A hand lever shuts the latch of a drone's folding arm and must not open by itself. Its pivot, the datum, is a fixed 4 mm dowel through a lug 8 mm wide and 8 mm in radius. Shut, the lever lies along -x over a round barrel of 42 mm diameter, whose crest is 10 mm below the pivot, and two draw bolts hang on a 4 mm pin, their eyes leaving 16.2 mm between them; the bolts pull with 1 kN toward a point 18 mm beyond the pivot. The lever carries a 4.9 mm catch bolt that springs into the lug along the lever's length, with a spring reaching back to 46.5 mm from the pivot and a thumb knob of 6 mm neck, 26 mm from it, that draws 5.5 mm. Opening should take about 40 N; 800 a year, outdoors.

To stay shut, the line of pull must pass the pivot on the far side. I put the draw pin 50 mm back and 6 mm below the pivot. The line then passes 1.6 mm beyond it, and opening takes 1,000 x 1.6 / 50 = 32 N before friction.

The lever is milled from 6061-T6 flat bar: outline and eyes from the side, then the fork, then the knob's slot. It is 16 mm wide, to fit between the draw bolts' eyes. A fork 8.2 mm wide straddles the lug. The bolts' pull presses the lever against the dowel, and the two ears, 3.9 mm thick, bear it at 1,000 / (2 x 3.9 x 4) = 32 MPa.

A flat on the underside rests on the arm and stops the lever past centre.

The catch slides in a 5 mm bore, 46.5 mm deep from the pivot, whose end backs the spring. A 6.1 mm wide slot in the top guides the knob, and its ends limit the 5.5 mm travel.

The model, in build123d:

```python
"""Fold lever."""

from functools import cache
from build123d import *

FOLD_D = 42
LUG_Z = 31
PIN_D = 4
LEVER_LUG_W = 8
LEVER_W, LEVER_R, LEVER_ARM, OVER_CENTRE, LEVER_FORK, LEVER_BACK = 16, 4.5, 50, 6, 11, 6.5
LEVER_OUTLINE = ((0, LEVER_R), (-13, LEVER_R), (-18, LEVER_BACK), (-49, LEVER_BACK), (-55, 0), (-55, FOLD_D / 2 - LUG_Z), (-26, FOLD_D / 2 - LUG_Z), (-12, -LEVER_R), (0, -LEVER_R))
CATCH_D = 5
CATCH_FLAT = 2
CATCH_KNOB = 26
CATCH_SEAT = 46.5
CATCH_TRAVEL = 5.5
KNOB_NECK_D = 6
X = Vector(1, 0, 0)
Z = Vector(0, 0, 1)


def rod(at, along, d, length, mode=Mode.ADD):
    add(Solid.make_cylinder(d / 2, length, Plane(at, z_dir=along)), mode=mode)


def drill(at, along, d, depth):
    rod(at, along, d, depth, Mode.SUBTRACT)


def lever_sketch():
    with BuildSketch() as lever:
        Polygon(*LEVER_OUTLINE, align=None)
        fillet([v for v in lever.vertices() if v.X < -1], 4.5)
        Circle(LEVER_R)
    return lever.sketch


KNOB_SLOT_W, KNOB_SLOT_FLOOR = KNOB_NECK_D + 0.1, CATCH_FLAT - 0.4


@cache
def make_fold_lever():
    """Turns about z, with y up; shut, it lies on the arm's barrel with the draw bolts past centre. The catch slides along its x."""
    with BuildPart() as lever:
        extrude(lever_sketch(), LEVER_W / 2, both=True)
        Box(2 * LEVER_FORK, 2 * LEVER_W, LEVER_LUG_W + 0.2, mode=Mode.SUBTRACT)
        drill((0, 0, -LEVER_W), Z, PIN_D + 0.05, 2 * LEVER_W)
        drill((-LEVER_ARM, -OVER_CENTRE, -LEVER_W), Z, PIN_D, 2 * LEVER_W)
        drill((0, 0, 0), -X, CATCH_D, CATCH_SEAT)
        with BuildSketch(Plane.XZ.offset(-KNOB_SLOT_FLOOR)):
            with Locations((-CATCH_KNOB - CATCH_TRAVEL / 2, 0)):
                SlotCenterToCenter(CATCH_TRAVEL, KNOB_SLOT_W)
        extrude(amount=-LEVER_BACK, mode=Mode.SUBTRACT)
    return lever.part


result = make_fold_lever()
```
